This bearing lets a 6 mm thick steel link swing through 33 degrees, a few degrees a second, on a fixed stainless pin of 13.78 mm diameter. The link has an 18.0 mm reamed hole; a 26 mm collar on the pin stands 1.7 mm inside the link's inner face, and a 20 mm washer 0.8 mm outside its outer face. It carries up to 1,300 N across the pin, gets sewage and no grease, and is needed 40 times a year.

No grease, dirty water and slow swinging point to a plastic bearing. Acetal takes up little water and slides on stainless without help. Over 13.78 mm and about 7.7 mm of effective length, 1,300 N presses with 12 MPa, acceptable at this speed.

The outside is 18.1 mm for a light press into the 18 mm hole. I bore it 14 mm, because the press closes the bore by up to 0.1 mm and the pin must still turn.

A flange 24 mm across and 1.5 mm thick keeps the link's steel face off the collar. The whole bush is 8 mm long, so it stands 0.5 mm proud of the link's outer face and meets the washer first. That leaves 0.5 mm of end play. It is turned and bored in one chucking, so bore and outside run true.

CAD program (build123d, mm):

```python
"""Pivot bush."""

import math
from build123d import *

def outline(*corners):
    """A face from its corners. A third number rounds the corner, or chamfers it if negative."""
    points, ends = [Vector(*c[:2]) for c in corners], []
    for k, corner in enumerate(corners):
        size = corner[2] if len(corner) > 2 else 0
        p = points[k]
        a, b = (points[k - 1] - p).normalized(), (points[(k + 1) % len(points)] - p).normalized()
        half = math.radians(a.get_angle(b)) / 2
        back = size / math.tan(half) if size > 0 else -size
        ends.append((p + a * back, p + (a + b).normalized() * (size / math.sin(half) - size) if size > 0 else None, p + b * back))
    edges = []
    for (start, middle, end), following in zip(ends, ends[1:] + ends[:1]):
        if (end - start).length > 1e-6:
            edges.append(Edge.make_three_point_arc(start, middle, end) if middle else Edge.make_line(start, end))
        if (following[0] - end).length > 1e-6:
            edges.append(Edge.make_line(end, following[0]))
    face = Face(Wire(edges))
    return face if face.normal_at().Z > 0 else -face


def turned(*corners, axis=Axis.Z):
    """Half the section of a round piece, from (diameter, position) corners. A third number is a chamfer, or a radius if negative."""
    face = outline(*[(c[0] / 2, c[1], -c[2] if len(c) > 2 else 0) for c in corners])
    return face if axis == Axis.Y else Plane.XZ * face


PIVOT_FLANGE, PIVOT_BUSH_L = 1.5, 8

with BuildPart() as part:
    revolve(turned((14, 0, 0.3), (24, 0), (24, PIVOT_FLANGE), (18.1, PIVOT_FLANGE), (18.1, PIVOT_BUSH_L, 0.3), (14, PIVOT_BUSH_L)), Axis.Z)

result = part.part
```
